A spray robot holds its torch at the end of a steel stem. This part grips the torch. Datum: the torch's axis, at the middle of the grip.

- Torch: round body, 38 mm, 1.7 kg, water-cooled. It must slide in by hand, be held firmly, and be exchanged with one common tool.
- Stem: 12 mm round, alloy steel. It points at the datum, leans 8° from square toward the torch's rear, and ends 23 mm from the torch's axis. This joint is never undone.
- The stem is bent 13°, 110 mm before its end. The torch lies in the plane of that bend, and its front points away from the side to which the stem bends.
- The angle between stem and torch must come right without a fixture that measures it.
- Hose pull and quick reversals shake the joint; there is heat and metal dust.
- One per robot, so 1,000 a year.

The torch is round and must slide in, so the grip is a plain ring with a 38.1 mm bore. It is 28 mm long, which keeps the lance from tipping, and 54 mm outside.

That leaves a wall of 8 mm, enough for an M6 thread straight through it. One set screw opposite the stem pushes the torch against the bore, and a hexagon key frees it. Shaking would work it loose, so it goes in with medium-strength thread locker, fresh at each exchange.

The stem is welded in. Its seat is a flat-bottomed pocket, 12.2 mm across, milled at the 8° lean down to 23 mm from the axis. The pocket sets both angle and depth before welding, and about 3 to 5 mm of wall stay under it.

Being round, the pocket leaves the ring free to turn about the stem. So the ring is laid with its round outside on a flat plate, and both legs of the stem on 21 mm blocks (27 − 6), with the ring's end nearer the pocket on the side to which the stem bends. The joint is tacked there.

The ring is 42CrMo4, like the stem. This steel hardens beside a weld, even with preheat, and plating would bring hydrogen into the hard zone and could crack it. So the joint is preheated to about 300 °C, tacked and TIG-welded, then tempered for an hour at about 580 °C. The weld can draw the bore out of round by more than its 0.1 mm of play, so the bore is finished to size after that. Only then are ring and stem zinc-plated as one piece.

The model, in CadQuery:

```python
"""Torch ring."""

import math
import cadquery as cq

STEM_D = 12
STEM_BEND = 13
TORCH_D, TORCH_DIP = 38, 21
RING_D, RING_HEIGHT = 54, 28
RING_EDGE = 1
RING_SEAT = 23
RING_WAY = cq.Vector(-math.cos(math.radians(TORCH_DIP - STEM_BEND)), 0, -math.sin(math.radians(TORCH_DIP - STEM_BEND)))
TAP_D = 6

ring = (
    cq.Workplane("XY")
    .circle(RING_D / 2)
    .circle((TORCH_D + 0.1) / 2)
    .extrude(RING_HEIGHT / 2, both=True)
    .faces("|Z")
    .edges()
    .chamfer(RING_EDGE)
)

# flat-bottomed seat for the stem
seat = (
    cq.Workplane(cq.Plane(origin=RING_WAY * RING_SEAT, xDir=(0, 1, 0), normal=RING_WAY))
    .circle((STEM_D + 0.2) / 2)
    .extrude(6)
)

# clamping screw, through one wall
screw = cq.Workplane("YZ").circle(TAP_D / 2).extrude(RING_D / 2 + 1)

result = ring.cut(seat).cut(screw)
```
